- 60 a year, for a small indoor drone.
- Carries a 0.15 kg action camera above the front of the deck plate.
- Datum: x = 0 on the centre line, y = 0 at the camera's cross screw, z = 0 on the plate; -y is forward.
- Camera foot: two 3 mm fingers at x = ±3.1, 7.5 mm round their M5 cross screw, which needs a thread on one side.
- Fixing: two M3 threaded posts under the plate at (±18.5, -20).
- Keep clear of soft dampers 9.3 mm across and 10 mm high at (0, -1.8), (±14.4, 6.5), (0, -22) and (±14.4, -30.3).
- A sprung case, 19 mm high, begins at y = 6.75.
- Loads at the cross screw, downward: 50 N from a hand, and 205 N from the camera in a hard landing. Neither may leave a bend.

The camera sits 20 mm behind the only screws, with dampers underneath, so the mount has to step up and reach back. Two feet 3 mm thick lie on the plate. From them 2.3 mm uprights rise to a deck whose underside is at 13 mm, 3 mm above the dampers.

Each side arm is 6.5 mm wide. The landing load bends the two uprights by 205 x 11.15 = 2,290 N mm, over 2 x 6.5 x 2.3² / 6 = 11.5 mm³. That is 200 MPa, so I use 7075-T6, which yields at 503 MPa. I mill it from solid, because the prongs and the stepped plate could not come from one folded sheet.

Three 3 mm prongs leave 3.2 mm slots for the fingers. The slots end 10.7 mm below the screw, which clears the 7.5 mm finger ends, and lie above the case's top. A 3.6 mm boss on one outer prong gives the M5 thread 6.6 mm of length. The other two prongs have 5.3 mm clearance holes.

CAD program (CadQuery, mm):

```python
"""Camera mount."""

import math
import cadquery as cq

ROTOR = 87  # from the centre to each rotor axis, along x and y
SCREWS = {1.6: (0.35, 3.0, 1.8, 0.26, 1.45), 2: (0.4, 3.8, 2.2, 0.3, 1.75), 3: (0.5, 5.6, 3.2, 0.35, 2.8)}
LINK_ANGLE = 130
POST_R = 68.8  # standoffs stand on this circle round each rotor
MOUNT_Y, PRONG_Z, PRONG_R, PRONG_T, PRONG_GAP, PRONG_ROOT = -73, 33.2, 5.75, 3, 3.2, 22.5
NUT_BOSS_D, NUT_BOSS_L, NUT_BOSS_BLEND, NUT_BOSS_BEVEL, PRONG_HOLE = 9, 3.6, 1.2, 0.7, 5.3
MOUNT_DECK, MOUNT_T, MOUNT_LEG, MOUNT_BEND, BRACKET_T = 15.3, 2.3, -10, 1.7, 3
MOUNT_HALF = [(10, PRONG_R, 6), (21.7, -0.5, 1.5), (21.7, -23.4, 3.2), (15.2, -23.4, 3.2), (15.2, -PRONG_R, 3.3)]


def polar(radius, angle):
    return radius * math.cos(math.radians(angle)), radius * math.sin(math.radians(angle))


def round_rotor(radius, angle):
    """A place near the rear left rotor, at an angle from its arm's tip."""
    return tuple(ROTOR + v for v in polar(radius, 45 + angle))


post_x, post_y = round_rotor(POST_R, LINK_ANGLE)
MOUNT_HOLES = [(x, -post_y - MOUNT_Y) for x in (-post_x, post_x)]
PRONG_PITCH = PRONG_T + PRONG_GAP
PRONG_HALF = PRONG_PITCH + PRONG_T / 2


def outline(workplane, corners):
    """A closed wire through corners (x, y, radius), each rounded by its radius."""
    points = [cq.Vector(x, y, 0) for x, y, _ in corners]
    path = workplane
    for k, point in enumerate(points):
        back = (points[k - 1] - point).normalized()
        ahead = (points[(k + 1) % len(points)] - point).normalized()
        radius, half = corners[k][2], back.getAngle(ahead) / 2
        run = radius / math.tan(half)
        start, end = point + back * run, point + ahead * run
        path = path.lineTo(start.x, start.y) if k else path.moveTo(start.x, start.y)
        if radius:
            middle = point + (back + ahead).normalized() * (radius / math.sin(half) - radius)
            path = path.threePointArc((middle.x, middle.y), (end.x, end.y))
    return path.close()


def about_y(half):
    return [*half, *[(-x, y, r) for x, y, r in reversed(half)]]


# bent plate: the plan, cut to the side profile
under, outer, bend = MOUNT_DECK - MOUNT_T, MOUNT_LEG - MOUNT_T, MOUNT_BEND + MOUNT_T
section = [
    (10, MOUNT_DECK, 0),
    (outer, MOUNT_DECK, bend),
    (outer, BRACKET_T, MOUNT_BEND),
    (-30, BRACKET_T, 0),
    (-30, 0, 0),
    (MOUNT_LEG, 0, bend),
    (MOUNT_LEG, under, MOUNT_BEND),
    (10, under, 0),
]
plate = (
    outline(cq.Workplane("XY"), about_y(MOUNT_HALF))
    .extrude(MOUNT_DECK)
    .intersect(outline(cq.Workplane("YZ"), section).extrude(30, both=True))
)

# prongs, still in one block
prongs = (
    cq.Workplane("YZ")
    .moveTo(-PRONG_R, MOUNT_DECK)
    .lineTo(PRONG_R, MOUNT_DECK)
    .lineTo(PRONG_R, PRONG_Z)
    .threePointArc((0, PRONG_Z + PRONG_R), (-PRONG_R, PRONG_Z))
    .close()
    .extrude(PRONG_HALF, both=True)
)

# nut boss, turned about the prongs' screw axis
tip = PRONG_HALF + NUT_BOSS_L
rim, root = NUT_BOSS_D / 2, NUT_BOSS_D / 2 + NUT_BOSS_BLEND + 0.02
boss = outline(
    cq.Workplane("XZ", origin=(0, 0, PRONG_Z)),
    [
        (tip, 0, 0),
        (tip, rim - NUT_BOSS_BEVEL, 0),
        (tip - NUT_BOSS_BEVEL, rim, 0),
        (PRONG_HALF, rim, NUT_BOSS_BLEND),
        (PRONG_HALF, root, 0),
        (PRONG_HALF - 1, root, 0),
        (PRONG_HALF - 1, 0, 0),
    ],
).revolve(360, (0, 0, 0), (1, 0, 0))

# gaps between the prongs
gaps = (
    cq.Workplane("XY", origin=(0, 0, PRONG_ROOT))
    .pushPoints([(-PRONG_PITCH / 2, 0), (PRONG_PITCH / 2, 0)])
    .rect(PRONG_GAP, 20)
    .extrude(2 * PRONG_Z - PRONG_ROOT)
)

boss_hole = cq.Workplane("YZ", origin=(tip, 0, PRONG_Z)).circle(5 / 2).extrude(-(NUT_BOSS_L + PRONG_T))
prong_hole = (
    cq.Workplane("YZ", origin=(PRONG_T / 2, 0, PRONG_Z)).circle(PRONG_HOLE / 2).extrude(-2 * PRONG_PITCH)
)

_, head, hole, *_ = SCREWS[3]
result = (
    plate.union(prongs)
    .union(boss)
    .cut(gaps)
    .cut(boss_hole)
    .cut(prong_hole)
    .copyWorkplane(cq.Workplane("XY", origin=(0, 0, BRACKET_T)))
    .pushPoints(MOUNT_HOLES)
    .cskHole(hole, head, 90)
)
```
